- Supports the upper end of a suspension spring in a small vehicle, and backs the bump stop inside the spring.
- Datum: underside of the top plate, measured downward, round a fixed steel rod of 19.94 mm that runs up to the plate.
- Spring: 50 mm outside, 8 mm wire, upper end at 62 mm.
- Bump stop: rubber ring, 32 mm across and 10 mm high, round the rod; its upper face needs support at 87 mm.
- A sliding bush, 30 mm across, comes up against the ring from below.
- Spring force: 235 N at normal height, 1.4 kN with a full load, 2.1 kN at the end of travel.
- Splash-protected, some grit; no grease here.
- 320 a year, no moulds.

This is a long spacer between plate and spring that lies close to a steel rod, with a spring that shifts a little on it. Acetal turns quickly from rod, doesn't scratch the shaft and needs no grease. A mould isn't open to us, and a lathe makes the whole shape.

The bore is 20.5 mm, free on the rod. From the plate down runs a 36 mm column. At 2.1 kN its 690 mm² carry 3 MPa, low enough for a plastic that stands under load for hours.

The spring rests on a 48 mm flange, 8 mm thick, blended into the column by a cone. The wire's middle circle is 42 mm, only 3 mm outside the column, so the flange hardly bends.

Below it a 30 mm nose runs on to 87 mm. It centres the spring, whose bore is 34 mm, with 2 mm all round, and its end face backs the rubber ring.

The part in FreeCAD (millimetres):

```python
"""Spring seat. Its nose guides the spring and backs the bump ring.

Z is the rod's axis and points up from the floor; the top plate's underside is at z = 447.
"""

import FreeCAD as App
import Part
from FreeCAD import Vector

SHELF_Z = 244
TOP_Z = 455
TOP_T = 8
TOP_UNDER = TOP_Z - TOP_T
PLATE_Z = (256, 271)
BUMP = 20
DROOP = 2
ROD_D = 20
BUSH_D, BUSH_FLANGE, BUSH_TOP, STOP_RING_T = 30, 48, 330, PLATE_Z[0] - SHELF_Z - DROOP
SPRING_FITTED = 110
SPRING_Z = PLATE_Z[1] + 4


def half_section(*points):
    """The face of a round piece from (diameter, z) or (diameter, z, chamfer) corners."""
    flat, corners = [Vector(p[0] / 2, 0, p[1]) for p in points], []
    for k, p in enumerate(points):
        here = flat[k]
        if len(p) > 2:
            for other in (flat[k - 1], flat[(k + 1) % len(flat)]):
                corners.append(here + (other - here).normalize() * p[2])
        else:
            corners.append(here)
    return Part.Face(Part.makePolygon(corners + [corners[0]]))


def turn(*points):
    return half_section(*points).revolve(Vector(0, 0, 0), Vector(0, 0, 1), 360)


nose, face = BUSH_TOP + BUMP + STOP_RING_T, SPRING_Z + SPRING_FITTED
seat = turn(
    (ROD_D + 0.5, nose, 0.5),
    (BUSH_D, nose, 1),
    (BUSH_D, face),
    (BUSH_FLANGE, face),
    (BUSH_FLANGE, face + 8),
    (BUSH_D + 6, face + 14),
    (BUSH_D + 6, TOP_UNDER, 0.5),
    (ROD_D + 0.5, TOP_UNDER, 0.5),
)

result = seat
Part.show(result)
```
